- Carries a toy dart blaster and the servo that tilts it, between the cheeks of a yoke.
- Datum: tilt axis (y), middle plane; z up toward the blaster.
- Blaster grip: 26 diameter, along x, axis at z 23.5. Two cable ties 2.5 x 1 hold it, at x -8 and x 2. Two 5.4 mm screw bosses on it, at y ±10.5, z 13, end at x -9.5.
- Tilt servo: shaft on the axis toward +y; case x -6.1 to 16.7, z ±6.1, back at y -13; ears rest at y 2.9, with holes at x -8.6 and 19.2 for 1.9 x 9.5 tapping screws.
- Yoke cheeks: inner faces at y ±16. The -y cheek is 4 thick with a 4.4 mm bearing hole. The yoke is split at the middle plane, and its -y half goes on from the side, after the cradle.
- End stop at 110° of tilt: a tooth meets the cradle within x -12.2 to -9.5, z -3, y -8.3 to -2.4.
- Cocking pulls 23 N along the grip, against that stop.
- Quantity: one a year.

Cocking sets the load: 23 N at 23.5 mm from the axis is 0.54 N m. The front servo post doubles as the stop face about 10.5 mm from the axis, so it takes some 50 N.

The part is printed in nylon, because tie tunnels inside a table can't be milled simply. The table is 3 mm thick with a saddle for the round grip, and recesses for the two bosses keep the grip from rolling. The tunnels are 3.2 x 1.2 mm, and a ramp turns each tie's tail up at the near rim, since nobody can reach underneath once the servo is in.

The servo's horn carries one side. On the other, a 2.3 mm leg has a 4 mm pivot that runs through the cheek. Its share of the cocking load is about 33 N at 2.4 mm from the leg, which gives 13 MPa in bending. Table and leg clear the cheeks by 0.4 mm.

CAD program (OpenSCAD, mm):

```openscad
// Cradle.

$fn = 96;
eps = 0.01;

MS_L = 22.8;
MS_AX = 6.1;
MS_DOWN = 15.9;
MS_HOLES = 27.8;
MS_MID = MS_L / 2 - MS_AX;
CHEEK_OUT = 20;
TILT_EARS = 2.9;
POST_L = 9.5;
POST_LOW = -3;
EAR_PILOT = 1.5;
PIVOT_D = 4;
TABLE_LOW = 7.5;
TABLE_T = 3;
TABLE_HALF = 15.6;
TABLE_X = [-11, 24];
// the ties' tunnels in the table: half their length, their roof, their section
TIE_HALF = 10;
TIE_Z = 9.5;
TIE_WAY = [3.2, 1.2];
GRIP_D = 26;
GRIP_BUTT = -19;
// from the tilt axis
GRIP_X = 3;
GRIP_Z = TABLE_LOW + TABLE_T + GRIP_D / 2;
CAP_BOSS = 5.4;
CAP_BOSS_L = 6.5;
CAP_SCREWS = [[-10.5, -10.5], [10.5, -10.5], [7.5, 12.8], [-7.5, 12.8]];  // y, z
SERVO_TIE_X = -11;
GRIP_TIE_X = -1;
PIVOT_CHAMFER = 0.4;

top = TABLE_LOW + TABLE_T;
leg = TILT_EARS - MS_DOWN - 0.3;
floor_z = TIE_Z - TIE_WAY[1];

// Points of an arc from a through m to b.
function arc(a, m, b, n = 48) =
    let (
        u = m - a,
        v = b - a,
        w = b - m,
        c = a + [v[1] * (u * u) - u[1] * (v * v),
                 u[0] * (v * v) - v[0] * (u * u)] / (2 * cross(u, v)),
        r = norm(a - c),
        start = atan2(a[1] - c[1], a[0] - c[0]),
        sweep = 2 * atan2(cross(u, w), u * w)
    )
    [for (i = [0 : n]) c + r * [cos(start + sweep * i / n), sin(start + sweep * i / n)]];

// A box between two values on each axis.
module block(x, y, z) {
    translate([min(x), min(y), min(z)])
        cube([abs(x[1] - x[0]), abs(y[1] - y[0]), abs(z[1] - z[0])]);
}

// A cylinder along x, from x0 to x1.
module rod_x(d, x0, x1, y, z) {
    translate([x0, y, z])
        rotate([0, 90, 0])
            cylinder(d = d, h = x1 - x0);
}

// a tie is pushed straight in over the far cheek, and a ramp turns its tail up inside the near rim
module tie_way() {
    translate([-TIE_WAY[0] / 2, 0, 0])
        rotate([90, 0, 90])
            linear_extrude(TIE_WAY[0])
                polygon(concat(
                    [[TABLE_HALF + eps, floor_z]],
                    arc([0.5 - TIE_HALF, floor_z], [-12.2, floor_z + 1], [1.8 - TABLE_HALF, top + 1]),
                    [
                        [1.8 - TABLE_HALF, top + 5],
                        [-TIE_HALF, top + 5],
                        [-TIE_HALF, TIE_Z],
                        [TIE_HALF, TIE_Z],
                        [TIE_HALF, top + 5],
                        [TABLE_HALF + eps, top + 5]
                    ]
                ));
}

module table() {
    difference() {
        union() {
            block(TABLE_X, [-TABLE_HALF, TABLE_HALF], [TABLE_LOW, top]);
            block(TABLE_X, [-TIE_HALF, TIE_HALF], [top, top + 3]);  // saddle for the grip
            for (s = [-1, 1])
                block([TABLE_X[0], 7], [s * (TABLE_HALF - 1.6), s * TABLE_HALF], [top, top + 4]);  // rim
        }
        rod_x(GRIP_D, TABLE_X[0] - eps, TABLE_X[1] + eps, 0, GRIP_Z);
        for (x = [SERVO_TIE_X, GRIP_TIE_X])
            translate([GRIP_X + x, 0, 0])
                tie_way();
        // the lower screw bosses key the grip against rolling
        for (i = [0, 1])
            rod_x(CAP_BOSS + 0.4, TABLE_X[0] - eps, GRIP_X + GRIP_BUTT + CAP_BOSS_L + 0.2,
                  CAP_SCREWS[i][0], GRIP_Z + CAP_SCREWS[i][1]);
    }
}

module cheek() {
    translate([0, leg, 0])
        rotate([90, 0, 0])
            linear_extrude(leg + TABLE_HALF)
                polygon(concat(
                    [[-7, TABLE_LOW]],
                    arc([-5.5, 0], [0, -5.5], [5.5, 0]),
                    [[12, TABLE_LOW]]
                ));
}

module pivot() {
    length = leg + CHEEK_OUT;
    translate([0, leg, 0])
        rotate([90, 0, 0])
            hull() {
                cylinder(d = PIVOT_D, h = length - PIVOT_CHAMFER);
                cylinder(d = PIVOT_D - 2 * PIVOT_CHAMFER, h = length);
            }
}

// posts for the servo's ears
module post(s) {
    x = MS_MID + s * MS_HOLES / 2;
    difference() {
        block([x - s * 2.3, x + s * 3], [TILT_EARS - POST_L, TILT_EARS], [POST_LOW, TABLE_LOW + 0.1]);
        translate([x, TILT_EARS + eps, 0])
            rotate([90, 0, 0])
                cylinder(d = EAR_PILOT, h = POST_L + 2 * eps);
    }
}

union() {
    table();
    cheek();
    pivot();
    for (s = [-1, 1])
        post(s);
}
```
